First gear of a servo's reduction, on the motor shaft. Heights are from the deck the motor is screwed to.

- Shaft: Ø1.5 mm with one flat 0.65 mm from its axis, flatted from 0.1 to 1.6 mm.
- Driven wheel: 18 teeth, module 0.3, 25° pressure angle, profile shift −0.3, bronze, from 0.15 to 1.45 mm. Centre distance 4.05 mm, ratio 2:1.
- Another wheel passes overhead at 1.8 mm. A Ø2 mm sleeve turns 2.92 mm from the motor's axis.
- The motor goes in from below with this gear already on its shaft, through a Ø3.5 mm hole in the deck.
- Duty: 12.6 mN·m at most, up to 21,000 rpm, in PTFE grease.
- 5,000 a year. The motor shaft must not be ground or drilled.

A 2:1 ratio against 18 teeth means nine. At 25° a gear of nine teeth is undercut unless shifted by about 0.2 module; I use +0.3, which matches the wheel's −0.3 and keeps the centre distance. The tips come to 3.39 mm, which clears the sleeve by 0.2 mm and passes the deck's hole with 0.055 mm all round.

The tooth force is only 12.6 / 1.35 = 9.3 N, so phosphor bronze is strong enough and needs no hardening that could distort the bore. Bronze on bronze relies on the grease, and wear is to be watched in the life test.

It is turned and drilled from bar, broached to the shaft's flatted section 0.02 mm tight, and hobbed. The flat carries the torque and the press holds it endwise. About 0.3 mm of metal remains between the round of the bore and the tooth roots. A length of 1.5 mm covers the wheel's whole face and stops 0.2 mm below the wheel overhead.

The part in CadQuery (millimetres):

```python
"""Motor pinion. z = 0 is its lower end, 0.1 mm above the deck's top."""

from math import acos, cos, pi, radians, sin, sqrt, tan
import cadquery as cq

MODULE = 0.3
PINION_TEETH = 9
PRESSURE_ANGLE, SHIFT = 25, 0.3  # the shift is plus on each pinion and minus on its wheel
ADDENDUM = 0.85  # the pinions' tips are shortened to a land of 0.4 module
BACKLASH = 0.015  # taken off each gear's teeth
PINION_L = 1.5
MOTOR_SHAFT, SHAFT_FLAT = 1.5, 0.65  # the flat's distance from the axis
PRESS = 0.02
GEAR_BREAK = 0.08


def polar(r, angle):
    return r * cos(angle), r * sin(angle)


def tip_d(module, teeth, shift, addendum):
    return module * (teeth + 2 * addendum + 2 * shift)


def flank(module, teeth, shift, thin, foot, tip, points=5):
    """One involute flank between two diameters, as (radius, angle from the tooth's middle)."""
    a, pitch_r = radians(PRESSURE_ANGLE), module * teeth / 2
    base_r = pitch_r * cos(a)
    at_base = (module * (pi / 2 + 2 * shift * tan(a)) - thin) / (2 * pitch_r) + tan(a) - a
    radii = [(foot + (tip - foot) * k / (points - 1)) / 2 for k in range(points)]
    rolls = [acos(min(base_r / r, 1)) for r in radii]
    return [(r, at_base - tan(roll) + roll) for r, roll in zip(radii, rolls)]


def toothed(teeth, side, root):
    """The outline of a gear with that flank and root diameter; one tooth points along +x."""
    (foot_r, foot_a), (tip_r, tip_a), pitch = side[0], side[-1], 2 * pi / teeth
    outline = cq.Workplane("XY").moveTo(*polar(foot_r, -foot_a))
    for middle in (k * pitch for k in range(teeth)):
        outline = (
            outline
            .spline([polar(r, middle - a) for r, a in side[1:]], includeCurrent=True)
            .threePointArc(polar(tip_r, middle), polar(tip_r, middle + tip_a))
            .spline([polar(r, middle + a) for r, a in side[-2::-1]], includeCurrent=True)
            .threePointArc(polar(root / 2, middle + pitch / 2), polar(foot_r, middle + pitch - foot_a))
        )
    return outline.close()


def gear_outline(module, teeth, shift, addendum, thin, beyond=0):
    """Involute teeth with rounded roots."""
    root, tip = module * (teeth - 2.5 + 2 * shift), tip_d(module, teeth, shift, addendum)
    return toothed(teeth, flank(module, teeth, shift, thin, root + module / 2, tip + beyond), root)


def flatted_shaft(press=0):
    """The section of the motor shaft's end, or of a hole that is tight on it."""
    r, flat = (MOTOR_SHAFT - press) / 2, SHAFT_FLAT - press / 2
    half = sqrt(r**2 - flat**2)
    return (
        cq.Workplane("XY")
        .moveTo(flat, -half)
        .lineTo(flat, half)
        .threePointArc((-r, 0), (flat, -half))
        .close()
    )


blank = (
    cq.Workplane("XY")
    .circle(tip_d(MODULE, PINION_TEETH, SHIFT, ADDENDUM) / 2)
    .extrude(PINION_L)
    .faces("<Z or >Z")
    .edges()
    .chamfer(GEAR_BREAK)
)
teeth = gear_outline(MODULE, PINION_TEETH, SHIFT, ADDENDUM, BACKLASH, beyond=0.01).extrude(PINION_L)

result = blank.intersect(teeth).cut(flatted_shaft(PRESS).extrude(PINION_L))
```
